This is the lower flange of a welded box beam that carries a robot arm out from a column.

- The box is 3,425 mm long and 700 mm wide over its two webs. The webs are 8 mm thick, stand on this flange and end flush with its long edges.
- Flange centres lie 422 mm apart.
- The column comes up from below. It is bolted to a 15 mm seat plate, 1,000 mm along the beam and 828 mm across, which is welded under this flange and is open round the cable hole. Its cables enter the box on the centre line, 2,745 mm from the free end, through a bought edge grommet for a 150 mm hole.
- At the column the beam is bent by up to 13 kN m, which presses this flange together, and twisted by up to 3.6 kN m.
- People handle it before and after welding.
- 200 are needed a year.

Stiffness matters here more than strength. The bending puts 13 kN m / 0.422 m = 31 kN into the flange. Spread over 700 × 8 mm, that is under 6 MPa.

A wide thin plate under pressure can buckle, so I check that too. Between the webs it spans 684 mm, and 4 × 190,000 × (8 / 684)² gives about 104 MPa before it would. So 8 mm of S235 is ample, and it matches the webs it is welded to.

The blank is a plain rectangle, 3,425 by 700 mm, cut by laser together with its one 150 mm cable hole. With no folds or threads it goes straight to welding. The outer edges are broken by 0.25 mm, because a plate this size cannot be tumbled and hands will hold it by its edges. The hole's edge is still drawn as cut. The grommet covers it only once the beam is welded, and hands can meet it before that, so it must be broken by 0.25 mm on both faces too. It is painted with the finished beam.

CAD program (CadQuery, mm):

```python
"""Beam bottom. The origin is the middle of its underside; the free end lies at x = -1712.5."""

import cadquery as cq

EDGE_BREAK = 0.25  # on the outer edges of plates too large to tumble
TRACK_X = 2350
PLATE = 8
BEAM_TIP, BEAM_ROOT, BEAM_WIDTH = -395, 3030, 700
BEAM_LENGTH = BEAM_ROOT - BEAM_TIP
CABLE_HOLE = 150

flange = (
    cq.Workplane("XY")
    .box(BEAM_LENGTH, BEAM_WIDTH, PLATE, centered=(True, True, False))
    .faces("|Z")
    .edges()
    .chamfer(EDGE_BREAK)
    .faces(">Z")
    .workplane(origin=(TRACK_X - (BEAM_TIP + BEAM_LENGTH / 2), 0, 0))
    .hole(CABLE_HOLE)
)

result = flange
```
